A steel desk on casters needs a rail along the bottom of its welded frame, at the front. It lies on the 12 mm floor plate between two legs of 40 mm square tube, 1120 mm apart, and carries a 40 mm upright at its middle. From the left leg's inner face, cap screws M8 for the casters pass down through the floor plate at 40, 110, 1010 and 1080 mm, on the rail's centre line. They are fitted after welding and painting, and their 13 mm heads bear on the plate. A door of about 3 kg turns on an M4 pivot screw at 1104 mm, 8 mm in front of the centre line, which needs a lasting thread in the rail's top. One rail a desk, 150 desks a year.

The floor plate supports the rail along its whole length, so strength doesn't set its size; the legs do. The same 40 x 40 x 2 mm tube in S235 gives flush faces to weld and is simply sawn to 1120 mm.

The caster screws lie right under the rail and go in last. Four 15 mm holes therefore pass through both walls, and each screw drops through the rail with its head and seats on the plate. The head is 13 mm, so it has 1 mm all round. Clamping on the tube would need longer screws and would squeeze its thin walls.

The pivot's thread would be too short in a 2 mm wall, so the upper wall has a 6 mm hole for a rivet nut, set after painting. Its edge is nearly 15 mm from the nearest caster hole.

The model, in FreeCAD:

```python
"""Front bottom rail."""

import FreeCAD as App
import Part
from FreeCAD import Vector

INCH = 25.4
TRIPOD = round(3 / 8 * INCH, 3)  # 3/8-16 UNC, the tripod thread of ISO 1222
CAP_HEAD = {3: (5.5, 2.5), 4: (7, 3), 5: (8.5, 4), 6: (10, 5), 8: (13, 6), 10: (16, 8), TRIPOD: (14.3, 7.9)}  # ISO 4762 and ASME B18.3: head, key
RIVET_NUT_D = 6
CASTER_HOLES = 70
DESK_W = 1200
DESK_D = 520
DESK_CASTERS = (485, -205, 305)
TUBE = 40
TUBE_WALL = 2
INNER_X = DESK_W / 2 - TUBE
LEG_Y = (DESK_D - TUBE) / 2
DOOR_PIVOT = (544, -248)


def corners_of(x, y, z=0):
    """Places at the four corners of a centred rectangle of half-sizes x and y."""
    return [Vector(i * x, j * y, z) for i in (-1, 1) for j in (-1, 1)]


def block(x0, x1, y0, y1, z0, z1, radius):
    """A box between its faces, with rounded upright edges."""
    box = Part.makeBox(x1 - x0, y1 - y0, z1 - z0, Vector(x0, y0, z0))
    upright = [e for e in box.Edges if e.BoundBox.ZLength > (z1 - z0) / 2]
    return box.makeFillet(radius, upright)


def box_tube(w, h, wall, length):
    """Along z from 0."""
    outside = block(-w / 2, w / 2, -h / 2, h / 2, 0, length, 1.5 * wall)
    inside = block(wall - w / 2, w / 2 - wall, wall - h / 2, h / 2 - wall, 0, length, 0.5 * wall)
    return outside.cut(inside)


def holes(places, way, d, depth):
    """Drilled holes that go down from each place, against the given way."""
    return [Part.makeCylinder(d / 2, depth, place, -way) for place in places]


def caster_spots(casters, z=0):
    x, *rows = casters
    return [Vector(side * x, y, z) for side in (-1, 1) for y in rows]


def caster_screw_spots(casters, z):
    return [at + p for at in caster_spots(casters, z) for p in corners_of(CASTER_HOLES / 2, CASTER_HOLES / 2)]


def pivot_nut_spots(side):
    return [Vector(DOOR_PIVOT[1] + LEG_Y, side * TUBE / 2, INNER_X + DOOR_PIVOT[0])]


def make_member(high, length, pivot):
    """A length of the frame's tube along z, with y up; pivot: the side of the door's pivot. The casters' screws pass both walls."""
    tube = box_tube(TUBE, high, TUBE_WALL, length)
    tools = holes(pivot_nut_spots(pivot), Vector(0, pivot, 0), RIVET_NUT_D, TUBE_WALL + 1)
    screws = [Vector(0, high / 2, INNER_X + at.x) for at in caster_screw_spots(DESK_CASTERS, 0) if abs(at.y + LEG_Y) < 1e-6]
    tools += holes(screws, Vector(0, 1, 0), CAP_HEAD[8][0] + 2, high)
    return tube.cut(tools)


result = make_member(TUBE, 2 * INNER_X, 1)
Part.show(result)
```
